This part closes the front of a 50 mm air cylinder and carries a gripper's long tube. Measure forward from the barrel's front face, which is 70 × 64 mm with a 52 mm mouth, M4 threads at ±30, ±24 mm and a 3 mm dowel at −29.5, +10, 5 mm proud. The part holds a rubber buffer (46.8 × 3 mm, face at −7.5), a bush for the 12 mm rod (18 mm outside, 12 long, 24 × 3 mm rim, starting at −6), an 18 mm rod seal ending at 11, and a coil spring (36 mm outside, 28 inside, 460 N) seated at 21.5. The tube's 30 mm foot, 7.5 mm thick, seats at 30.5 on a 3 mm clocking dowel 11.5 mm below the axis; an M32 × 1.5 ring holds it down, its 39 mm rim starting at 49.5. Expect 8 bar, 30 N m of bending and a weight limit. We need 300 a year.

Weight matters and the stresses are low, so I turn this cap from 6061-T6 after milling its square. A 51.9 mm spigot, 6 mm long with an O-ring groove, centres it in the barrel.

The spring and the rod bush want the same length of nose, so I nest them. The spring's pocket is a ring from 24.5 to 37.5 mm diameter, and the boss left inside it carries bush and seal with a 3.25 mm wall. A 9 mm web separates the spring's seat from the tube's.

Outside, a 27.5 mm radius flares from the 39 mm round to the square, with the M4 heads sunk to 7 mm from the barrel. At 8 bar, air and spring put 520 N on each screw and bending 310 N: some 95 MPa. The wall round the M32 thread is 3.5 mm, and two M4 lock screws pass through it. A 2.5 mm vent at 27.5 mm lets air that leaks past the rod seal escape.

The model, in CadQuery:

```python
"""Nose."""

from math import cos, radians, sin, tan
import cadquery as cq

M2_5 = (2.5, 0.45)
M3 = (3, 0.5)
M4 = (4, 0.7)
M5 = (5, 0.8)
M6 = (6, 1)
PORT_THREAD = (9.73, 0.907)  # G1/8, ISO 228
NOSE_THREAD = (32, 1.5)
NECK_THREAD = (18, 1)
TAP_DRILL = {M2_5: 2.05, M3: 2.5, M4: 3.3, M5: 4.2, M6: 5, PORT_THREAD: 8.8, NOSE_THREAD: 30.5, NECK_THREAD: 17}
CLEARANCE_HOLE = {M2_5: 2.9, M3: 3.4, M4: 4.5, M5: 5.5, M6: 6.6}
COUNTERBORE = {M3: 6, M4: 7.5, M5: 9.2, M6: 11}
EDGE = 0.5  # chamfer on outer edges
LEAD, SMALL_LEAD = 0.5, 0.3  # lead-ins on bores and shaft ends
SPRING_ROOM_D = 37.5
SPRING_BOSS_D = 24.5
SPRING_SEAT_Z = 21.5
BODY_W = 70
BODY_H = 64
BODY_R = 4.5
FRONT_TIE_X, FRONT_TIE_Y = 30, 24  # cap screws
DOWEL_X, DOWEL_Y, KNOCK_OUT_D = 29.5, 10, 2.5  # the barrel dowel's knock-out hole opens in the flare, on the -X side
DOWEL_D = 3
DOWEL_HOLE = 5.5
DOWEL_DRILL = 6.5
DOWEL_PRESS_D, DOWEL_SLIP_D = 2.98, 3.02  # tight in one piece and free in the other
MOUTH_D = 52
GLAND_DEPTH = 1.15
GLAND_W = 2
SPIGOT_D = MOUTH_D - 0.1
SPIGOT_L = 6
SPIGOT_LEAD = 1
SPIGOT_GLAND = 1.8
BUMPER_D = 47
BUMPER_SEAT = 1.5
FLANGE_W = 100
NOSE_L, NOSE_D = 49, 39
FLARE_Z, FLARE_R, FLARE_ANGLE = 40, 27.5, 80  # the flare leaves the round at FLARE_Z, and ends as a cone
NOSE_SCREW_SEAT = 7
ROD_BUSH_D = 18
ROD_BUSH_RIM_T = 3
ROD_SEAL_Z = 11
ROD_HOLE_D = 13
VENT_D, VENT_Z = 2.5, 27.5
TUBE_SEAT_Z, NOSE_RELIEF_Z, NOSE_RELIEF_L, NOSE_RELIEF_D = 30.5, 36, 2.5, 32.4  # the thread runs out into the relief
NOSE_LOCK_Z = 43.5
FOOT_D = 30
FOOT_KEY_Y = -11.5
CORNERS = ((1, 1), (-1, 1), (-1, -1), (1, -1))
FRONT_TIES = [(sx * FRONT_TIE_X, sy * FRONT_TIE_Y) for sx, sy in CORNERS]


def revolved(profile):
    """The solid revolved about Z, from the corners of its half section as (diameter, z)."""
    points = [(d / 2, z) for d, z in profile]
    return cq.Workplane("XZ").polyline(points).close().revolve(360, (0, 0, 0), (0, 1, 0))


def dowel_hole(d):
    """Drilled, then reamed short of the drill's depth."""
    drill_d = DOWEL_D - 0.2
    return revolved([
        (0, 0), (d + 2 * SMALL_LEAD, 0), (d, -SMALL_LEAD), (d, -DOWEL_HOLE),
        (drill_d, -DOWEL_HOLE), (drill_d, -DOWEL_DRILL), (0, -DOWEL_DRILL)])


def groove(d, root, z, width):
    """The corners of an outside groove that begins at z."""
    return [(d, z), (root, z), (root, z + width), (d, z + width)]


GLAND_D = MOUTH_D - 2 * GLAND_DEPTH
SPIGOT_TIP_D = SPIGOT_D - SPIGOT_LEAD
NOSE_GLAND_Z = -SPIGOT_L + SPIGOT_GLAND
FLARE_END = (NOSE_D + 2 * FLARE_R * (1 - cos(radians(FLARE_ANGLE))), FLARE_Z - FLARE_R * sin(radians(FLARE_ANGLE)))
FLARE_RIM = (FLANGE_W, FLARE_END[1] - (FLANGE_W - FLARE_END[0]) / 2 / tan(radians(FLARE_ANGLE)))
NOSE_REAR_OUTSIDE = [(SPIGOT_TIP_D, -SPIGOT_L), (SPIGOT_D, SPIGOT_LEAD - SPIGOT_L), (SPIGOT_D, 0)]
BUSH_RIM_Z = ROD_BUSH_RIM_T - SPIGOT_L
NOSE_REAR_INSIDE = [
    (BUMPER_D + 2 * LEAD, -SPIGOT_L), (BUMPER_D, LEAD - SPIGOT_L), (BUMPER_D, BUMPER_SEAT - SPIGOT_L),
    (SPRING_ROOM_D + 2 * LEAD, BUMPER_SEAT - SPIGOT_L), (SPRING_ROOM_D, BUMPER_SEAT + LEAD - SPIGOT_L), (SPRING_ROOM_D, BUSH_RIM_Z),
    (ROD_BUSH_D + 2 * LEAD, BUSH_RIM_Z), (ROD_BUSH_D, BUSH_RIM_Z + LEAD), (ROD_BUSH_D, ROD_SEAL_Z), (ROD_HOLE_D, ROD_SEAL_Z)]
NOSE_THREAD_Z = NOSE_RELIEF_Z + NOSE_RELIEF_L
NOSE_FOOT_SEAT = [(TAP_DRILL[NOSE_THREAD], NOSE_RELIEF_Z), (FOOT_D, NOSE_RELIEF_Z - LEAD), (FOOT_D, TUBE_SEAT_Z), (ROD_HOLE_D + 2 * LEAD, TUBE_SEAT_Z), (ROD_HOLE_D, TUBE_SEAT_Z - LEAD)]

arc_end, rim = (FLARE_END[0] / 2, FLARE_END[1]), (FLARE_RIM[0] / 2, FLARE_RIM[1])
flare = (
    cq.Workplane("XZ")
    .moveTo(*arc_end)
    .lineTo(*rim)
    .lineTo(rim[0], 0)
    .lineTo(0, 0)
    .lineTo(0, NOSE_L)
    .lineTo(NOSE_D / 2 - EDGE, NOSE_L)
    .lineTo(NOSE_D / 2, NOSE_L - EDGE)
    .lineTo(NOSE_D / 2, FLARE_Z)
    .tangentArcPoint(arc_end, relative=False)
    .close()
    .revolve(360, (0, 0, 0), (0, 1, 0))
)

nose = (
    cq.Workplane("XY")
    .rect(BODY_W, BODY_H)
    .extrude(NOSE_L)
    .edges("|Z")
    .fillet(BODY_R)
    .faces("<Z")
    .edges()
    .chamfer(EDGE)
    .intersect(flare)
    .union(revolved([(0, -SPIGOT_L), *NOSE_REAR_OUTSIDE, (0, 0)]))
    .cut(revolved(groove(MOUTH_D, GLAND_D, NOSE_GLAND_Z, GLAND_W)))
    .cut(revolved([(0, -SPIGOT_L), *NOSE_REAR_INSIDE, *NOSE_FOOT_SEAT[::-1], (0, NOSE_RELIEF_Z)]))
    .cut(revolved(groove(SPRING_ROOM_D, SPRING_BOSS_D, BUSH_RIM_Z, SPRING_SEAT_Z - BUSH_RIM_Z)))
    .cut(revolved(groove(NOSE_RELIEF_D, 0, NOSE_RELIEF_Z, NOSE_RELIEF_L)))
    .cut(revolved(groove(NOSE_THREAD[0], 0, NOSE_THREAD_Z, NOSE_L - NOSE_THREAD_Z)))
    .cut(dowel_hole(DOWEL_PRESS_D).translate((0, FOOT_KEY_Y, TUBE_SEAT_Z)))
)

nose = (
    nose.copyWorkplane(cq.Workplane("XY", origin=(0, 0, NOSE_L)))
    .pushPoints(FRONT_TIES)
    .cboreHole(CLEARANCE_HOLE[M4], COUNTERBORE[M4], NOSE_L - NOSE_SCREW_SEAT)
)

barrel_dowel = dowel_hole(DOWEL_SLIP_D).rotate((0, 0, 0), (1, 0, 0), 180).translate((-DOWEL_X, DOWEL_Y, 0))
knock_out = cq.Workplane("XY").center(-DOWEL_X, DOWEL_Y).circle(KNOCK_OUT_D / 2).extrude(NOSE_L)
lock_screws = cq.Workplane("YZ").center(0, NOSE_LOCK_Z).circle(M4[0] / 2).extrude(NOSE_D / 2, both=True)
vent = cq.Workplane("YZ").center(0, VENT_Z).circle(VENT_D / 2).extrude(-BODY_W / 2)

result = nose.cut(barrel_dowel).cut(knock_out).cut(lock_screws).cut(vent)
```
